- A removable filter panel for the front and rear walls of a pool robot's dirt basket; 60,000 a year.
- Datum: inner face of the basket's wall, at the centre of the window; outward positive, mm.
- Window: 180 × 150, corners 5, wall 2.4 thick. The panel goes in from inside the basket.
- Room outward: up to +8.4 at the centre, and +7.6 at 44 above it.
- Mesh: polyester, 100 µm, 0.3 thick, supplied cut to 177 × 147, to be fixed all round without gaps.
- Water flows outward. When the mesh is clogged, about 3 kPa acts on it.
- The owner hoses the basket out, and may pull a torn panel and push in a new one.

The flow decides which side the frame goes. I put the mesh on the dirty side, flush with the frame's back, so that pressure lays it against the bars and a hose finds no ledges there.

The mesh is laid in the mould and PP is injected round it, which closes the edge without glue. Eleven upright bars, 14.2 mm apart, and a level one cross the opening. They are 3.2 mm wide at the mesh and divide it into 24 fields, 11 to 13 mm wide and 68 high, which leave over three quarters of the opening to the water.

At 3 kPa the 170 × 140 mm opening sees 71 N outward. A flange that laps the window by 4 mm inside the basket takes this straight into the wall, so the clips carry none of it.

The same pressure sets the number and depth of the bars. Four that cross at the centre, 2.1 mm deep under the mesh, are too weak: the upright one carries at least 9 N over 140 mm, and 9 × 140 / 8 = 158 N mm on a section modulus of 2.25 mm³ makes 70 MPa, where PP yields at about 30. So there are eleven uprights, and all bars run out to the collar's edge at +4.8, which makes them 6.5 mm deep. Each upright carries 71 / 12 = 6 N over 140 mm, and the wall bears it at the window's edges, 150 mm apart: 6 × (2 × 150 − 140) / 8 = 120 N mm on 21 mm³ makes 6 MPa. In a PP copolymer of 1100 MPa it would bow 3.6 mm at the centre and use up the room, so the PP is a homopolymer of at least 1500 MPa. In that it bows 2.6 mm at the centre, to +7.4 where the room ends at +8.4, and 1.6 mm at 44 above it, to +6.4 where the room ends at +7.6.

The rest of the frame is a thin collar that passes through the window with 0.15 mm of room. Four barbs on its short sides snap behind the wall, each 10 mm wide and standing out 0.6 mm, little enough to be pushed back by hand. Small windows behind them let the mould form them without slides.

CAD program (FreeCAD, mm):

```python
"""Wide filter."""

import FreeCAD as App
import Part
from FreeCAD import Vector
from math import radians, sqrt, tan

DRAFT = 0.6


def box(x0, x1, y0, y1, r=0):
    """The sides of a rectangle and its corner radius."""
    return x0, x1, y0, y1, r


def outline(sides, z=0, grow=0):
    """A closed line of straights and corner arcs."""
    x0, x1, y0, y1, r = sides
    x0, x1, y0, y1 = x0 - grow, x1 + grow, y0 - grow, y1 + grow
    if not r:
        return Part.makePolygon([Vector(x, y, z) for x, y in [(x0, y0), (x1, y0), (x1, y1), (x0, y1), (x0, y0)]])
    r = max(r + grow, 0.2)
    m = r * (1 - sqrt(0.5))
    # start, middle and end of each corner arc
    points = [Vector(x, y, z) for x, y in [
        (x0, y0 + r), (x0 + m, y0 + m), (x0 + r, y0),
        (x1 - r, y0), (x1 - m, y0 + m), (x1, y0 + r),
        (x1, y1 - r), (x1 - m, y1 - m), (x1 - r, y1),
        (x0 + r, y1), (x0 + m, y1 - m), (x0, y1 - r),
    ]]
    edges = []
    for k in range(0, 12, 3):
        start, middle, end = points[k:k + 3]
        edges.append(Part.Arc(start, middle, end).toShape())
        edges.append(Part.LineSegment(end, points[(k + 3) % 12]).toShape())
    return Part.Wire(edges)


def prism(sides, z0, z1, draft=DRAFT, grow=0):
    """An extrusion from z0 that narrows toward z1."""
    if not draft:
        return Part.Face(outline(sides, z0, grow)).extrude(Vector(0, 0, z1 - z0))
    return Part.makeLoft([outline(sides, z0, grow), outline(sides, z1, grow - abs(z1 - z0) * tan(radians(draft)))], True, True)


BASKET_WALL = 2.4
FILTER_H = 150
FILTER_W = (180, 92)
MESH_T = 0.3


def filter_window(width):
    return box(-width / 2, width / 2, -FILTER_H / 2, FILTER_H / 2, 5)


def filter_clips(width):
    return [(side * (width / 2), y) for side in (-1, 1) for y in (-45, 45)]


def filter_clip_windows(width):
    return [prism(box(x - 0.9 + x / width, x + 0.9 + x / width, y - 5.6, y + 5.6), -3, BASKET_WALL) for x, y in filter_clips(width)]


def filter_frame(width, uprights):
    window, edge, pitch = filter_window(width), BASKET_WALL + 2.4, (width - 10) / (uprights + 1)
    # a level bar and evenly spaced upright ones, as deep as the collar, bear the clogged mesh
    bars = [box(-150, 150, -1.6, 1.6), *[box(x - 1.6, x + 1.6, -150, 150) for x in [pitch * (k - (uprights - 1) / 2) for k in range(uprights)]]]
    frame = prism(window, 0, -2, 2, grow=4).fuse(prism(window, -1, edge, 1, grow=-0.15)).removeSplitter()
    frame = frame.cut(prism(window, -1, 6, -1, grow=-2.1)).cut(prism(window, -3, 0, 0, grow=-5))
    inside = prism(window, -3, edge + 1, 0, grow=-1)
    frame = frame.multiFuse([prism(bar, -2, edge, 1).common(inside) for bar in bars]).removeSplitter()
    clips = []
    for x, y in filter_clips(width):
        way = 1 if x > 0 else -1
        profile = [(x - way, BASKET_WALL), (x + way * 0.6, BASKET_WALL), (x + way * 0.55, BASKET_WALL + 0.5), (x - way, BASKET_WALL + 2.3)]
        points = [Vector(px, y - 5, pz) for px, pz in profile]
        clips.append(Part.Face(Part.makePolygon(points + points[:1])).extrude(Vector(0, 10, 0)))
    frame = frame.multiFuse(clips).removeSplitter()
    for clip_window in filter_clip_windows(width):
        frame = frame.cut(clip_window)
    frame = frame.cut(prism(box(1.5 - width / 2, width / 2 - 1.5, 1.5 - FILTER_H / 2, FILTER_H / 2 - 1.5, 4), -2, MESH_T - 2, 0))
    return frame.removeSplitter()


result = filter_frame(FILTER_W[0], 11)
Part.show(result)
```
